Each landing leg is bolted to the pod's side by two rows of two M8 bolts. Behind the plastic skin, 1.2 mm thick at the front bolts and 1 mm at the rear ones, there's an empty gap of 24.24 mm before the plywood side web, and tightening the bolts would crush the skin into it. I want that gap filled at each row by two equal pieces.

Taking the front bolt as datum, the second one is 134 mm behind it, and both run square through the gap. In a hard landing the leg presses with up to 8 kN round one bolt. It's dry inside, -20 to +50 °C. That makes 8 an aircraft and 320 a year.

Two 12 mm sheets and three bond lines of 0.08 mm make exactly 24.24 mm, so the pads are cut from 12 mm plywood. A sheet sold as 12 mm may measure 11.5 to 12.2 mm, so each is gauged first: what is over 12 mm is sanded off, and what is short is made up with filled epoxy. Wood glues well to skin and web, and the laser cuts many from one sheet.

The squeeze is local to the bolts. Each end is round, 15 mm in radius, with an 8.2 mm hole. Up to the slot that leaves about 960 mm² of solid wood round a bolt, so 8 kN gives 8.3 MPa, which a drop test must confirm.

One strip for both bolts, 164 × 30 mm, keeps the holes at their pitch while the glue sets, which two loose discs would not. Between the bolts little is carried, so a 90 × 16 mm slot takes out weight and leaves 7 mm on each side. The piece is symmetrical and fits any row, on either side.

The model, in CadQuery:

```python
"""Leg pad. Two of them fill the gap from the skin to the side web, behind each row of a leg's bolts."""

import cadquery as cq

THICK_PLY = 12
LEG_BOLT_PITCH = 134
LEG_PAD_RADIUS = 15

result = (
    cq.Workplane("XZ", origin=(LEG_BOLT_PITCH / 2, 0, 0))
    .slot2D(LEG_BOLT_PITCH + 2 * LEG_PAD_RADIUS, 2 * LEG_PAD_RADIUS)
    .slot2D(LEG_BOLT_PITCH - 44, 16)
    .pushPoints([(-LEG_BOLT_PITCH / 2, 0), (LEG_BOLT_PITCH / 2, 0)])
    .circle(8.2 / 2)
    .extrude(THICK_PLY / 2, both=True)
)
```
